An attendant sets a gait trainer's lift, tilt and speed from a small panel between two side rails, 117 mm apart, at waist height. It hangs under two 30 mm slotted cross rails, centred at y = 15 and 195 mm from the front, which take M6 screws, and the rails' tops lie 30 mm above its mounting face. Under the front one, a corner bracket reaches 35 mm in from each side rail, which leaves 47 mm between them for the panel. It holds two toggle switches (12 mm bush, body 34 wide and 20 long), a start button (12 mm bush, 14 mm head) and a speed control (7 mm bush, 20 mm knob); the levers stand 25 mm above the panel's top, and a hand may press with 50 N. One per machine, ten a year.

Hung under the rails, the panel sits in a well. The levers end about 5 mm below the rails' tops, so a sleeve or a passing hip doesn't move them.

A flat strip is enough: 46 × 210 mm, laser cut from 3 mm 5052-H32, tumbled so that no edge cuts. It spans 180 mm between its screws. Pressed with 50 N it bends by about 0.8 mm, and sees 56 MPa across its weakest line, at the knob and start button.

The toggles follow each other at y = 48 and 76, with 8 mm between their bodies. Knob and start button share the line at y = 108, 23 mm apart, which leaves 6 mm between knob and button head. The holes are 0.2 mm over the bushes, and the panel needs no threads.

The part in build123d (millimetres):

```python
"""Switch panel. Its underside is z = 0; its top, at z = 3, is the mounting face."""

from build123d import *

CLEARANCE = {3: 3.4, 4: 4.5, 5: 5.5, 6: 6.6, 8: 9}
PROFILE = 30
HALF = PROFILE / 2
PANEL_RAIL_Y = 195
PANEL_W, PANEL_T = 46, 3
PANEL_L = PANEL_RAIL_Y + HALF
TOGGLE_YS = (48, 76)
KNOB_AT, START_AT = (-11, 108), (12, 108)  # across and along the panel
PANEL_HOLES = {**{(0, y): 12.2 for y in TOGGLE_YS}, KNOB_AT: 7.2, START_AT: 12.2, (0, HALF): CLEARANCE[6], (0, PANEL_RAIL_Y): CLEARANCE[6]}

with BuildPart() as panel:
    with BuildSketch():
        with Locations((0, PANEL_L / 2)):
            RectangleRounded(PANEL_W, PANEL_L, 2)
        for spot, d in PANEL_HOLES.items():
            with Locations(spot):
                Circle(d / 2, mode=Mode.SUBTRACT)
    extrude(amount=PANEL_T)

result = panel.part
```
